A robot's formed plastic dome, 3 mm thick, ends in a 160 mm round hole whose outer edge is 415 mm above the floor, where the dome falls at 39 degrees; a pole tube, 68 mm outside and 64 inside, starts at 503. Design the piece that joins them into one smooth skin, to be filled and painted with both, 50 a year. A fixed 50 mm mast runs up the middle, the whole skin can shift 4.4 mm sideways round it at 500 and is lowered over it blind, and a bump on the dome makes a guide ring push the tube with 42 N at 1,075.

The outside is a hollow curve of 120 mm radius that leaves the dome's slope and ends at the tube's 68 mm. With an undercut lap below and a spigot above, it suits sintering in PA12, and 50 a year would not repay a mould.

Below the dome's edge a lip 2.9 mm thick runs 10 mm further out, so the glue works in shear and the faces line up. The wall is 3 mm, and 6 just inside the joint.

On top, a 63.8 mm spigot, 25 high, carries the tube. The ring's push bends it with 42 × 572 = 24,000 N mm, and its section modulus is 5,800 mm³: about 4 MPa.

The 59.8 mm bore leaves 4.9 mm round the mast, more than the 4.4 mm of swing. It opens into a short funnel below, which helps the mast in as the skin comes down. Its mouth is 64 mm wide where the neck's inside is 63.8, so that the funnel runs out into the wall; a 62 mm mouth would leave a flat ledge of 0.9 mm, which could catch the mast's edge.

The model, in CadQuery:

```python
"""Neck. It fills the dome's crown and laps under its edge; the spigot carries the sleeve, and a funnel finds the mast."""

from math import acos, atan2, cos, degrees, hypot, radians, sin
import cadquery as cq

FOOT_R, FOOT_Z, LEAN = 252, 33, 3
SKIRT_ARC, SKIRT_END, SHOULDER_ARC, NECK_ARC = 1300, 8, 400, 120
WALL, BOND = 3, 0.1  # shell wall and glue line
POLE_D = 68
NECK_Z = 503
HEIGHT = 1260
CROWN_D, NECK_LAP, SPIGOT_H = 160, 10, 25  # no sheet draws so deep, so neck and pole are bonded on, and filled and painted with the dome
NECK_BORE, FUNNEL_D = 59.8, 64  # the funnel's mouth is a little wider than the neck's inside there, so that no ledge catches the mast
SLEEVE_WALL = 2


def polar(centre, radius, angle):
    return centre[0] + radius * cos(radians(angle)), centre[1] + radius * sin(radians(angle))


SKIRT_CENTRE = polar((FOOT_R, FOOT_Z), -SKIRT_ARC, LEAN)
SHOULDER_CENTRE = polar(SKIRT_CENTRE, SKIRT_ARC - SHOULDER_ARC, SKIRT_END)
NECK_CENTRE = polar((POLE_D / 2, NECK_Z), NECK_ARC, LEAN)
ACROSS, RISE = NECK_CENTRE[0] - SHOULDER_CENTRE[0], NECK_CENTRE[1] - SHOULDER_CENTRE[1]
CONE_LEAN = degrees(atan2(RISE, ACROSS) - acos((SHOULDER_ARC + NECK_ARC) / hypot(ACROSS, RISE)))


def round_bar(diameter, start, end):
    return cq.Workplane("XY", origin=(0, 0, start)).circle(diameter / 2).extrude(end - start)


def dome_body(inset=0, past=2):
    """All that lies more than inset under the dome's skin; it runs on past the foot and the neck."""
    foot, mid_skirt, knee = (
        polar(SKIRT_CENTRE, SKIRT_ARC - inset, lean) for lean in (LEAN, (LEAN + SKIRT_END) / 2, SKIRT_END)
    )
    mid_shoulder, shoulder = (
        polar(SHOULDER_CENTRE, SHOULDER_ARC - inset, lean) for lean in ((SKIRT_END + CONE_LEAN) / 2, CONE_LEAN)
    )
    neck, mid_neck, top = (
        polar(NECK_CENTRE, -NECK_ARC - inset, lean) for lean in (CONE_LEAN, (CONE_LEAN + LEAN) / 2, LEAN)
    )
    low, high = polar(foot, -past, 90 + LEAN), polar(top, past, 90 + LEAN)
    return (
        cq.Workplane("XZ")
        .moveTo(0, low[1])
        .lineTo(*low)
        .lineTo(*foot)
        .threePointArc(mid_skirt, knee)
        .threePointArc(mid_shoulder, shoulder)
        .lineTo(*neck)
        .threePointArc(mid_neck, top)
        .lineTo(*high)
        .lineTo(0, high[1])
        .close()
        .revolve(360, (0, 0, 0), (0, 1, 0))
    )


spigot = POLE_D - 2 * SLEEVE_WALL - 2 * BOND
crown = dome_body().intersect(round_bar(CROWN_D - 2 * BOND, FOOT_Z, NECK_Z))
lap = dome_body(WALL + BOND).intersect(round_bar(CROWN_D + 2 * NECK_LAP, FOOT_Z, NECK_Z))
hollow = dome_body(WALL, 4).intersect(round_bar(CROWN_D - 2 * NECK_LAP, FOOT_Z, NECK_Z))
funnel = cq.Solid.makeCone(FUNNEL_D / 2, NECK_BORE / 2, NECK_LAP - WALL, cq.Vector(0, 0, NECK_Z - NECK_LAP))

neck = (
    crown.union(lap)
    .cut(dome_body(2 * WALL, 4))
    .cut(hollow)
    .union(round_bar(POLE_D - 1, NECK_Z - NECK_LAP, NECK_Z))
    .union(round_bar(spigot, NECK_Z, NECK_Z + SPIGOT_H).faces(">Z").edges().chamfer(1))
    .cut(round_bar(NECK_BORE, FOOT_Z, HEIGHT))
    .cut(cq.Workplane(obj=funnel))
)

result = neck
```
